- Body of a one-ton hand press; 4,000 a year, indoors.
- Datum: ram axis x = y = 0, bench z = 0; x rearward, y away from the lever.
- Ram: 19 mm square, laid in from the front, 0.1 mm play.
- Pinion shaft along y at x 21.5, z 225.5, entering from −y: 32 mm journal at y −40 to −25, shoulder at y 12, 20 mm journal to y 36.
- Cover 42 × 66 at x −10.5, centred on the shaft's height; four M6 at y ±15, z ±26.5 from there.
- Strip 13.4 × 42 × 2.28 against the ram's +y side, behind the cover; two M6 adjusters at x −3.5, ±17.5 from shaft height, with lock nuts.
- Turntable 108 mm across, underside z 51, on a 6 mm pin at x 28. Its slots reach x 17.5; shafts hang through.
- Clear radius round the ram: 80 mm, to z 116.
- Two M8 bench bolts.
- Load: 8.9 kN between ram and table.

The load acts 88.5 mm from the throat's face and about 127 mm from the centroid of the column's section behind it, so 8.9 kN bends the column with about 1,130 N m. I use grey iron, sand cast and parted on the web's middle plane, with 1.5° draft and 3 mm of stock on machined faces.

The throat flange, on the tension side, widens to 86 mm at the deck. A 15 mm radius eases the middle of its foot. Below, a cored base keeps a keel 28 mm wide, down to z 3 under the throat. It runs from the turntable's pin to an 18 mm cross rib at the bench bolts.

The fork is 41 mm wide and ends at x 18.5, 1 mm behind the longest slot, leaving 9.5 mm to the pin's axis.

The shaft runs directly in bored iron. The ram's channel is open at the front, so it can be milled. Raised seats on the head's far side bring the side lock nuts out to where a spanner reaches them.

CAD program (build123d, mm):

```python
"""Frame."""

from functools import cache
from math import cos, pi, radians, sin, tan
from build123d import *

DRAFT, BLEND, EDGE_R = 1.5, 2.5, 2
STOCK = 3
M6 = 6
M6_CORE = 5
DRILL_POINT = 140
MODULE = 2
TEETH = 13
SHIFT = 0.5
PITCH_R = MODULE * TEETH / 2
RAM = 19
PITCH_LINE = RAM / 2 - MODULE
BASE_FRONT, BASE_REAR, BASE_W = -33, 220, 105
NOSE_R, TAIL_R, DECK_EDGE_R = 15, 7, 4
DECK_Z, SEAT_Z = 45.5, 51
PAD_END, BAR_FROM, BAR_TO, PAD_SLOPE = 30, 56, 71, 2
ARCH_FROM, ARCH_TO, ARCH_Z, ARCH_R, ARCH_SLOPE = 6, 189, 11, 7, 3
FORK_W, WALL = 41, 6
FORK_END = 18.5  # the fork's root clears the anvil's widest slot, and keeps 1.5 d from the pin's axis
ROOF_Z, KEEL_Z, KEEL_T, SPINE_W = 33, 13, 28, 20
BELLY_FROM, BELLY_TO, BELLY_Z, BELLY_RAMP = 38, 136, 3, 22  # the keel is deepest under the throat
BENCH_X, BENCH_Y, BENCH_D = 148, 30, 9  # ISO 273 clearance for M8 bench bolts
RIB_T = 18  # a cross rib takes the pull of the bench bolts to the deck and the walls
AXIS_X, AXIS_Z = PITCH_LINE + SHIFT * MODULE + PITCH_R, 225.5
HEAD_FRONT, HEAD_W, HEAD_R = -10.5, 42, 32.5
BOSS_END, BOSS_D, BOSS_DRAFT = 40, 49, 5
FAR_BOSS_END, FAR_BOSS_D = 36, 32
CHANNEL = RAM + 0.1
BORE_D, FAR_BORE_D, BORE_STEP_Y = 32, 20, 12
BOLT_Y, BOLT_Z = 15, 26.5
BOLT_THREAD, BOLT_HOLE = 18, 21
SIDE_Z, NUT_SEAT_D, NUT_SEAT_Y = 17.5, 13, 23  # side adjusters
CROWN_X, CROWN_Z, CROWN_R, CROWN_ARC = 88, 179, 104, 140
RIM_W, RIM_T, RIM_SLOPE, RIM_BLEND, WEB_T = 12.5, 16, 25, 3, 10
THROAT_R, THROAT_Z = 67, 126.5
FLANGE_ROOT, FLANGE_EDGE, FLANGE_BLEND, FLANGE_LEAN = 10, 5, 4, 2
FLANGE_ARC = (20, 30, 35.5, 38, 39.5, 41, 42)  # half widths, at even steps round the throat
FLANGE_LEG = (42.5, 43, 43, 43, 43)  # and on down to the deck
HAUNCH_R, HAUNCH_W, HAUNCH_SUNK = 15, 28, 0.1  # behind the anvil
PLATE_H = 66
GIB_PLAY = 0.3
SIDE_GIB_W = 13.4
SIDE_GIB_H = 42
RECESS_DEPTH, RECESS_R = 4.5, 2.5  # in the far cheek, closed by the face plate
RECESS_W, RECESS_H = SIDE_GIB_W + 2 * GIB_PLAY, SIDE_GIB_H + 2 * GIB_PLAY
BREAK = 0.5
ANVIL_X = 28
PIN_HOLE_D = 6.1
BOLTS = [(y, z) for z in (BOLT_Z, -BOLT_Z) for y in (-BOLT_Y, BOLT_Y)]
SIDE_X = HEAD_FRONT + RECESS_W / 2
SIDE_ADJUSTERS = [(SIDE_X, AXIS_Z + z) for z in (SIDE_Z, -SIDE_Z)]
LOW = (Align.CENTER, Align.CENTER, Align.MIN)
HIGH = (Align.CENTER, Align.CENTER, Align.MAX)


def point(d):
    """Length of a drill's point."""
    return d / 2 / tan(radians(DRILL_POINT / 2))


def drilled(d, depth):
    """A blind hole down from z = 0."""
    with BuildPart(mode=Mode.PRIVATE) as hole:
        with BuildSketch(Plane.XZ):
            Polygon((0, 0), (0, -depth - point(d)), (d / 2, -depth), (d / 2, 0), align=None)
        revolve()
    return hole.part


def draw(depth, angle=DRAFT):
    """Adds the side view just sketched, drawn from the parting toward -y with draft."""
    solid = extrude(amount=depth, mode=Mode.PRIVATE).solid()
    add(solid.draft(solid.faces().sort_by(Axis.Y)[1:-1], Plane.XZ, angle))


def flank(part):
    return part.faces().sort_by(Axis.Y)[0]


def half_base():
    top = SEAT_Z + STOCK
    with BuildPart() as base:
        with BuildSketch(Plane.XZ) as side:
            Polygon((BASE_FRONT, -STOCK), (ARCH_FROM, -STOCK), (ARCH_FROM + ARCH_SLOPE, ARCH_Z), (ARCH_TO - ARCH_SLOPE, ARCH_Z),
                    (ARCH_TO, -STOCK), (BASE_REAR, -STOCK), (BASE_REAR, DECK_Z), (BAR_TO + PAD_SLOPE, DECK_Z),
                    (BAR_TO, top), (BAR_FROM, top), (BAR_FROM - PAD_SLOPE, DECK_Z), (PAD_END + PAD_SLOPE, DECK_Z),
                    (PAD_END, top), (BASE_FRONT, top), align=None)
            fillet([v for v in side.vertices() if abs(v.Y - DECK_Z) < 0.1 and v.X < BASE_REAR - 1], BLEND)
            fillet(side.vertices().group_by(Axis.Y)[1], ARCH_R)
        draw(BASE_W / 2)
        fillet(flank(base).edges().sort_by(Axis.X)[0], NOSE_R)
        fillet(flank(base).edges().sort_by(Axis.X)[-1], TAIL_R)
        fillet(flank(base).edges().filter_by_position(Axis.Z, ROOF_Z, SEAT_Z).sort_by(SortBy.LENGTH)[-1], DECK_EDGE_R)
        with BuildSketch(Plane.XZ):  # a spine joins both seat pads under the anvil's middle
            Polygon((0, ROOF_Z), (BAR_TO, ROOF_Z), (BAR_TO, top), (0, top), align=None)
        draw(SPINE_W / 2)
        fillet(base.edges().filter_by_position(Axis.Y, -SPINE_W / 2 - 0.1, -SPINE_W / 2 + 0.1).sort_by(Axis.Z)[0], EDGE_R)
    return base.part


@cache
def half_web():
    """The web with its raised rim. Its front edge lies inside the flange and the head."""
    with BuildPart() as web:
        with BuildSketch(Plane.XZ):
            with BuildLine():
                crown = CenterArc((CROWN_X, CROWN_Z), CROWN_R, 0, CROWN_ARC)
                throat = CenterArc((AXIS_X, THROAT_Z), THROAT_R + FLANGE_ROOT / 2, 0, 90)
                Polyline(crown @ 0, ((crown @ 0).X, ROOF_Z), ((throat @ 0).X, ROOF_Z), throat @ 0)
                Line(crown @ 1, throat @ 1)
            make_face()
        draw(RIM_T / 2, 3 * DRAFT)
        with BuildSketch(Plane.XZ.offset(WEB_T / 2)):
            with Locations((CROWN_X, 0)):
                SlotCenterToCenter(2 * CROWN_Z, 2 * (CROWN_R - RIM_W), rotation=90)
        extrude(amount=RIM_T / 2, taper=-RIM_SLOPE, mode=Mode.SUBTRACT)
        fillet(flank(web).edges().sort_by(SortBy.LENGTH)[-4:], EDGE_R)
        fillet(web.edges().filter_by_position(Axis.Y, -WEB_T / 2 - 0.1, -WEB_T / 2 + 0.1).sort_by(Axis.X)[-1], RIM_BLEND)
    return web.part


def half_flange():
    """The throat flange, which widens from the head to the deck."""
    step = pi / 2 / (len(FLANGE_ARC) - 1)
    arc = [(THROAT_R * sin(i * step), THROAT_R * cos(i * step), i * step) for i in range(len(FLANGE_ARC))]
    leg = [(THROAT_R + FLANGE_LEAN * (i / len(FLANGE_LEG)) ** 2, -i * step * THROAT_R, pi / 2) for i in range(1, len(FLANGE_LEG) + 1)]
    with BuildPart() as flange:
        for (x, z, a), w in zip(arc + leg, FLANGE_ARC + FLANGE_LEG):
            with BuildSketch(Plane((AXIS_X + x, 0, THROAT_Z + z), x_dir=(sin(a), 0, cos(a)), z_dir=(cos(a), 0, -sin(a)))) as section:
                lip = w * tan(radians(DRAFT))
                Polygon((0, 0), (FLANGE_ROOT, 0), (lip + FLANGE_EDGE, w), (lip, w), align=None)
                fillet(section.vertices().group_by(Axis.Y)[-1], EDGE_R)
        loft()
    return flange.part


def half_haunch():
    """A wide radius where the web's pull turns into the deck. It fades into the flange's own blend."""
    with BuildPart() as haunch:
        for y, r, lean in ((0, HAUNCH_R, FLANGE_LEAN * 2 / 3), (HAUNCH_W / 2, EDGE_R, FLANGE_LEAN)):
            lip = y * tan(radians(DRAFT))
            with BuildSketch(Plane.XZ.offset(y)):
                with Locations((AXIS_X + THROAT_R + lean + lip - r, DECK_Z - HAUNCH_SUNK - lip + r)):
                    Rectangle(r + BLEND, r + BLEND, align=(Align.MIN, Align.MAX))
                    Circle(r, mode=Mode.SUBTRACT)
        loft()
    return haunch.part


def blend(one, other, radius, where=lambda p: p.Y < -0.1):
    """Joins two shapes, with a fillet along their seam."""
    return fillet([e for e in new_edges(one, other, combined=one + other) if where(e @ 0.5)], radius)


def half_head(boss_end, boss_d, nut_seats=()):
    with BuildPart() as head:
        with BuildSketch(Plane.XZ):
            with Locations((AXIS_X, AXIS_Z)):
                Circle(HEAD_R)
                Rectangle(AXIS_X - HEAD_FRONT + STOCK, 2 * HEAD_R, align=(Align.MAX, Align.CENTER))
        draw(HEAD_W / 2)
        fillet(flank(head).edges().filter_by(GeomType.CIRCLE), EDGE_R)
        with BuildSketch(Plane.XZ.offset(HEAD_W / 2)):
            with Locations((AXIS_X, AXIS_Z)):
                Circle(boss_d / 2)
        extrude(amount=boss_end + STOCK - HEAD_W / 2, taper=BOSS_DRAFT)
        fillet(head.edges(Select.LAST).filter_by(GeomType.CIRCLE).sort_by(Axis.Y)[-1], BLEND)
        for seat in nut_seats:  # raised, so that a spanner gets at the lock nut
            with BuildSketch(Plane.XZ.offset(HEAD_W / 2)):
                with Locations(seat):
                    Circle(NUT_SEAT_D / 2)
            extrude(amount=NUT_SEAT_Y + STOCK - HEAD_W / 2, taper=BOSS_DRAFT)
            fillet(head.edges(Select.LAST).filter_by(GeomType.CIRCLE).sort_by(Axis.Y)[-1], EDGE_R)
    return head.part


@cache
def frame_body():
    """The solid frame as it is moulded, parted on y = 0, with its machining stock."""
    column = blend(half_web(), half_flange(), FLANGE_BLEND, lambda p: abs(p.Y + WEB_T / 2) < 0.1 and DECK_Z < p.Z < CROWN_Z)
    stand = blend(column, half_base(), BLEND) + half_haunch()
    near, far = (stand + blend(half_web(), half_head(*boss), BLEND) for boss in ((BOSS_END, BOSS_D), (FAR_BOSS_END, FAR_BOSS_D, SIDE_ADJUSTERS)))
    return near + mirror(far, Plane.XZ)


@cache
def frame_hollow():
    """The cored room under the deck, and the fork that long work hangs through."""
    with BuildPart() as room:
        with BuildSketch(Plane.XY.offset(-STOCK)):
            with Locations(((BASE_FRONT + BASE_REAR) / 2, 0)):
                RectangleRounded(BASE_REAR - BASE_FRONT - 2 * WALL - 1, BASE_W - 2 * WALL, NOSE_R - WALL)
        extrude(amount=ROOF_Z + STOCK, taper=DRAFT)
        with BuildSketch(Plane.XY.offset(KEEL_Z)):  # the keel, which carries the web's load on to the seat and ends round the pin, and the cross rib
            with Locations((ANVIL_X, 0)):
                Circle(KEEL_T / 2)
                Rectangle(BENCH_X - ANVIL_X, KEEL_T, align=(Align.MIN, Align.CENTER))
            with Locations((BENCH_X, 0)):
                Rectangle(RIB_T, BASE_W)
        extrude(amount=ROOF_Z, taper=-DRAFT, mode=Mode.SUBTRACT)
        corners = room.edges().filter_by_position(Axis.Z, KEEL_Z + 1, ROOF_Z - 1).filter_by_position(Axis.X, BENCH_X - RIB_T, BENCH_X + RIB_T)
        fillet(room.edges().group_by(Axis.Z)[-1] + corners, BLEND)
        with BuildSketch(Plane.XY.offset(-STOCK)):
            with Locations((BASE_FRONT, 0)):
                SlotOverall(2 * (FORK_END - BASE_FRONT), FORK_W)
        extrude(amount=SEAT_Z + 3 * STOCK)
    return room.part


def keel_belly():
    """The keel's deep part, which the core forms."""
    with BuildPart() as belly:
        for z, ramp in ((KEEL_Z, 0), (BELLY_Z, BELLY_RAMP)):
            with BuildSketch(Plane.XY.offset(z)):
                with Locations(((BELLY_FROM + BELLY_TO) / 2, 0)):
                    Rectangle(BELLY_TO - BELLY_FROM - 2 * ramp, KEEL_T - 2 * (KEEL_Z - z) * tan(radians(DRAFT)))
        loft()
    return belly.part


body, hollow, belly = frame_body(), frame_hollow(), keel_belly()
with BuildPart() as frame:
    add(body)
    add(hollow, mode=Mode.SUBTRACT)
    add(belly)
    split(bisect_by=Plane.XY)  # feet
    with Locations((0, 0, SEAT_Z)):  # anvil seat
        Box(2 * (BAR_TO + STOCK), 2 * BASE_W, 2 * STOCK, align=LOW, mode=Mode.SUBTRACT)
    with Locations((ANVIL_X, 0, 0)):  # for the anvil's pin
        Cylinder(PIN_HOLE_D / 2, SEAT_Z, align=LOW, mode=Mode.SUBTRACT)
    with Locations((BENCH_X, -BENCH_Y, 0), (BENCH_X, BENCH_Y, 0)):
        Cylinder(BENCH_D / 2, SEAT_Z, align=LOW, mode=Mode.SUBTRACT)
    # Bearings
    for end, d, way in ((BOSS_END, BOSS_D, -1), (FAR_BOSS_END, FAR_BOSS_D, 1)):
        with Locations(Plane((AXIS_X, way * end, AXIS_Z), z_dir=(0, way, 0))):
            Cylinder(d / 2, 2 * STOCK, align=LOW, mode=Mode.SUBTRACT)
    with Locations(Plane((AXIS_X, BORE_STEP_Y, AXIS_Z), z_dir=(0, -1, 0))):
        Cylinder(BORE_D / 2, BASE_W, align=LOW, mode=Mode.SUBTRACT)
        Cylinder(FAR_BORE_D / 2, BASE_W, mode=Mode.SUBTRACT)
    chamfer(frame.edges().filter_by(GeomType.CIRCLE).filter_by_position(Axis.Y, -BOSS_END - 0.1, -BOSS_END + 0.1).sort_by(SortBy.RADIUS)[0], BREAK)
    # Plate face, ram channel and bolt holes
    with Locations(Plane((HEAD_FRONT, 0, AXIS_Z), x_dir=(0, 1, 0), z_dir=(-1, 0, 0))):
        Box(2 * HEAD_W, 2 * PLATE_H, 2 * STOCK, align=LOW, mode=Mode.SUBTRACT)
        Box(CHANNEL, 2 * PLATE_H, CHANNEL / 2 - HEAD_FRONT, align=HIGH, mode=Mode.SUBTRACT)
        with Locations(BOLTS):
            Cylinder(M6 / 2, BOLT_THREAD, align=HIGH, mode=Mode.SUBTRACT)
            add(drilled(M6_CORE, BOLT_HOLE), mode=Mode.SUBTRACT)
    # The side gib's recess and its adjusters in the far cheek
    with BuildSketch(Plane.YZ.offset(HEAD_FRONT)):
        with Locations((CHANNEL / 2, AXIS_Z)):
            RectangleRounded(2 * RECESS_DEPTH, RECESS_H, RECESS_R)
    extrude(amount=RECESS_W, mode=Mode.SUBTRACT)
    with Locations([Plane((x, NUT_SEAT_Y, z), z_dir=(0, 1, 0)) for x, z in SIDE_ADJUSTERS]):
        Cylinder(NUT_SEAT_D / 2 + EDGE_R, 2 * STOCK, align=LOW, mode=Mode.SUBTRACT)
        Cylinder(M6 / 2, NUT_SEAT_Y, align=HIGH, mode=Mode.SUBTRACT)

result = frame.part
```
